Design the end plate of a diagonal brace in a machine frame. The brace is a 100 x 100 x 4 mm steel tube, mitred at 45 degrees, so its end covers 141 x 100 mm. It is welded centrally to your part.

Your part is screwed to a flat steel seat, 15 mm thick. Taking the middle of the tube's end as datum, the seat has four M12 threads at 95 mm either way along the mitre's long side and 66 mm either way across it. The frame is put up on site, so a fitter must be able to reach all four screws with a straight key although the tube leans over the plate.

At worst the brace pushes or pulls with 40 kN along its own axis, when the moving bridge hits a bumper. Both ends of all four braces need one: 320 a year.

At 45 degrees, 40 kN splits into 28 kN square to the seat and 28 kN along it, so each screw takes 7 kN of pull and 7 kN of shear.

The plate is laser-cut S355, 250 x 170 x 12 mm, with 6 mm corners. The pull acts about 29 mm from the tube's corner. On a strip 58 mm wide this gives 7,000 x 29/(58 x 12²/6) = 146 MPa. An 8 mm plate would reach 328 MPa, too close to the yield point of 355 MPa.

The 13.5 mm screw holes lie outside the tube's width. An 18 mm screw head keeps 66 - 9 - 50 = 7 mm from the tube's side, so the key goes in straight past the leaning tube; the weld has to stay within that gap. The hole centres are 30 and 19 mm from the edges. A 25 mm hole in the middle opens into the tube.

CAD program (build123d, mm):

```python
"""Brace flange."""

from collections import namedtuple
from functools import cache
from build123d import *

Plate = namedtuple("Plate", "length width thick")
BRACE_FLANGE = Plate(250, 170, 12)
BRACE_BOLTS = (190, 132)
VENT = 25
CLEAR = {4: 4.5, 5: 5.5, 6: 6.6, 8: 9, 10: 11, 12: 13.5, 16: 17.5}


def grid(along, across, x=0, y=0):
    return sorted({(x + i * along / 2, y + j * across / 2) for i in (-1, 1) for j in (-1, 1)})


def blank(plate, corner, holes=()):
    """A rectangle with round corners and cut holes, given as (diameter, points)."""
    with BuildSketch() as sketch:
        RectangleRounded(plate.length, plate.width, corner)
        for diameter, points in holes:
            with Locations(*points):
                Circle(diameter / 2, mode=Mode.SUBTRACT)
    return sketch.sketch


def joint_flange(flange, bolts):
    with BuildPart() as plate:
        extrude(blank(flange, 6, [(CLEAR[12], grid(*bolts)), (VENT, [(0, 0)])]), flange.thick)
    return plate.part


@cache
def make_brace_flange():
    return joint_flange(BRACE_FLANGE, BRACE_BOLTS)


result = make_brace_flange()
```
